On a loader's suction frame, horizontal steel arms end in the open. Close those ends so that chips and dust don't collect inside; a small opening may remain.

- The arm is a rectangular tube, 80 mm wide and 40 mm high, with a 4 mm wall and 8 mm outer corner radii.
- A bracket is welded under the arm and runs on past its end, level with the tube's underside. Its weld must stay accessible.
- The closure is welded on all round, and trapped air must not blow through the weld.
- It carries no load.
- Keep it light, since it rides on the lift.
- 360 a year.

With no load to carry, the thickness only has to suit welding to a 4 mm tube. Laser-cut S235 sheet of 3 mm does that and weighs about 75 g. A plastic plug would be quicker to fit, but it would have to go in after painting and could work loose above the boards.

The outline follows the tube, 80 x 40 mm with 8 mm corners, so the weld runs round one continuous edge.

A 6 mm hole lets the heated air out while the last of the seam is closed. Its centre is 11 mm above the tube's underside. That puts its lower edge 8 mm above the bracket, clear of the weld there, and still inside the tube's opening.

The part in FreeCAD (millimetres):

```python
"""Arm cap, drawn lying flat about its centre: y is up on the arm, the tube's underside is at y = -20, and z = 0 lies against the tube's end."""

import FreeCAD as App
import Part
from FreeCAD import Vector

CROSS_ARM_W = 80
CROSS_ARM_H = 40
CROSS_ARM_T = 4
TUBE_CAP_T = 3
TUBE_VENT = 6


def slab(length, width, radius, z0, z1):
    box = Part.makeBox(length, width, z1 - z0, Vector(-length / 2, -width / 2, z0))
    corners = [e for e in box.Edges if e.BoundBox.ZLength > (z1 - z0) / 2]
    return box.makeFillet(radius, corners)


def tube_cap(width, height, wall):
    """Its hole lets the air out while it is welded on."""
    cap = slab(width, height, 2 * wall, 0, TUBE_CAP_T)
    vent = Part.makeCylinder(TUBE_VENT / 2, TUBE_CAP_T, Vector(0, 2 * wall + TUBE_VENT / 2 - height / 2, 0))
    return cap.cut(vent)


def make_arm_cap():
    return tube_cap(CROSS_ARM_W, CROSS_ARM_H, CROSS_ARM_T)


result = make_arm_cap()
Part.show(result)
```
